The isolating contacts of a draw-out circuit breaker sit in cages that must float up and down on the end of a 1600 A AC conductor, so that the fingers can follow a fixed stab that stands too high or too low. Each cage is a 3.04 mm plate with two upright slots, 7.4 mm wide and 10.4 mm high, over M4 threads in the conductor's end face; we want a guide for each slot, held by an M4 cap screw whose head is 7 mm across and 4 mm high, and the stab's nose comes to 12.5 mm from that end face. As the breaker is withdrawn, friction pulls each cage off its conductor with about 100 N, shared by two guides; six cages a breaker make 12,000 guides a year.

A screw alone can't hold the cage: its 7 mm head would slip through the 7.4 mm slot, and with a washer under it, tightening would clamp the plate. The bush separates the two jobs. Its 7 mm sleeve is 3.28 mm long, so the screw clamps the bush hard on the conductor while the 3.04 mm plate keeps 0.24 mm of play. In the slot it leaves 1.7 mm of travel up and down.

The 11 mm flange covers 1.8 mm of plate on each side of the slot, enough for some 50 N. It is 1.5 mm thick, so bush and screw head together stand 8.8 mm high and stay 3.7 mm short of the stab. The bore is 4.3 mm for the M4 screw.

Brass is non-magnetic, so the alternating field of 1600 A doesn't heat it as it would steel. It also turns quickly: at 12,000 a year each bush is turned, drilled and parted off from bar.

The model, in CadQuery:

```python
"""Cluster bush."""

import cadquery as cq

FRAME_T = 3.04
PLAY = 0.24
CLUSTER_BUSH = [(7, FRAME_T + PLAY), (11, 1.5)]
CLUSTER_BUSH_BORE = 4.3
LEAD = 0.2

(body_d, body_length), (head_d, head_length) = CLUSTER_BUSH

result = (
    cq.Workplane("XY")
    .circle(body_d / 2)
    .extrude(body_length)
    .faces("<Z").edges().chamfer(LEAD)
    .faces(">Z").workplane()
    .circle(head_d / 2)
    .extrude(head_length)
    .faces(">Z").edges().chamfer(LEAD)
    .faces(">Z").workplane()
    .hole(CLUSTER_BUSH_BORE)
)
```
